Three joints of a small robot arm turn on a gear at one side and on a ball bearing at the other. We need the hollow journal for that bearing, one design for all three, so 450 a year.

Take the link's mounting face as zero. The link has a hole on the axis, 28.0 mm at one joint and 28.6 at the other two, and four M3 threads on a 35 mm circle. The flange's recess is 43 mm across at one joint. The bearing, 25 bore and 7 wide, starts 8.5 mm below the face and is already held true by the other link. Its inner ring has to be free to find its place along the journal.

Cables pass through in a plastic liner 19.9 across, or at the wrist in a guide 19 across that turns inside. At the wrist a disc runs 5.2 mm above the face. Arm and load weigh 89 N, but a hard turn of the robot's base can put about 0.9 kN on the bearing. The joint swings up to 250°, and splashes must not pass along the bore of the bearing.

The cables decide the size: a 20 mm bore clears both liner and guide, and leaves a 2.5 mm wall under the 25 mm bearing, or 1.7 mm at the seal's groove. Even at 0.9 kN the bending stress is only about 7 MPa.

It is a purely round part, turned from 303 stainless bar, which machines freely and needs no coating on the journal.

The flange is 42 across and 3 thick, so low screw heads stay under the wrist's disc. A 27.97 pilot fits the 28.0 hole closely and lies loose in the 28.6 ones. The four screw holes are 3.6 mm for the same reason: at those two joints the bearing centres the stub, and the screws are tightened last.

The journal is 24.99, and the pilot ends 0.3 mm short of the bearing, so the inner ring floats. An O-ring of 1 mm cord sits in a groove 23.4 across under the ring's middle. The gap there is 0.8 mm, a 20 % squeeze, which seals the bore and still lets the ring slide. The outer mouth has a 2.5 mm chamfer, which gives the liner room to flare out.

The part in CadQuery (millimetres):

```python
"""Hollow stub."""

import cadquery as cq

SLIP = 0.03
STUB_FLANGE, STUB_THICK, STUB_PCD, STUB_PILOT, STUB_BORE, STUB_NECK = 42, 3, 35, 28, 20, 8.2  # the same stub at all three joints
STUB_FLOAT, STUB_CORD = 0.3, (23, 1, 23.4, 1.5)  # each support bearing floats on its stub, over an O-ring: its bore and cord, its groove's root and width
STUB_PLAY = 0.6  # at two joints the stub lies loose in the link's 28.6 hole and on its screws: the bearing centres it, and its screws are done up last
SUPPORT_BEARING = (25, 37, 7, 28.8)

STUB_END = -STUB_NECK - STUB_FLOAT - SUPPORT_BEARING[2]
STUB_JOURNAL, STUB_CORD_Z = SUPPORT_BEARING[0] - 0.01, STUB_END + SUPPORT_BEARING[2] / 2
STUB_GROOVE = (STUB_CORD_Z - STUB_CORD[3] / 2, STUB_CORD_Z + STUB_CORD[3] / 2)

bore, journal, root = STUB_BORE / 2, STUB_JOURNAL / 2, STUB_CORD[2] / 2
pilot, flange = (STUB_PILOT - SLIP) / 2, STUB_FLANGE / 2

# Half section of the turned piece, as points (radius, z)
STUB_SECTION = [
    (bore, STUB_END + 0.1), (bore + 0.1, STUB_END),
    (journal - 0.5, STUB_END), (journal, STUB_END + 0.5),
    (journal, STUB_GROOVE[0]), (root, STUB_GROOVE[0]),
    (root, STUB_GROOVE[1]), (journal, STUB_GROOVE[1]),
    (journal, -STUB_NECK),
    (pilot - 0.3, -STUB_NECK), (pilot, -STUB_NECK + 0.3),
    (pilot, 0), (flange, 0),
    (flange, STUB_THICK - 0.5), (flange - 0.5, STUB_THICK),
    (bore + 2.5, STUB_THICK), (bore, STUB_THICK - 2.5),
]

piece = cq.Workplane("XZ").polyline(STUB_SECTION).close().revolve(360, (0, 0), (0, 1))

screw_holes = (
    cq.Workplane("XY")
    .polarArray(STUB_PCD / 2, 45, 360, 4)
    .circle((3 + STUB_PLAY) / 2)
    .extrude(STUB_THICK)
)

result = piece.cut(screw_holes)
```
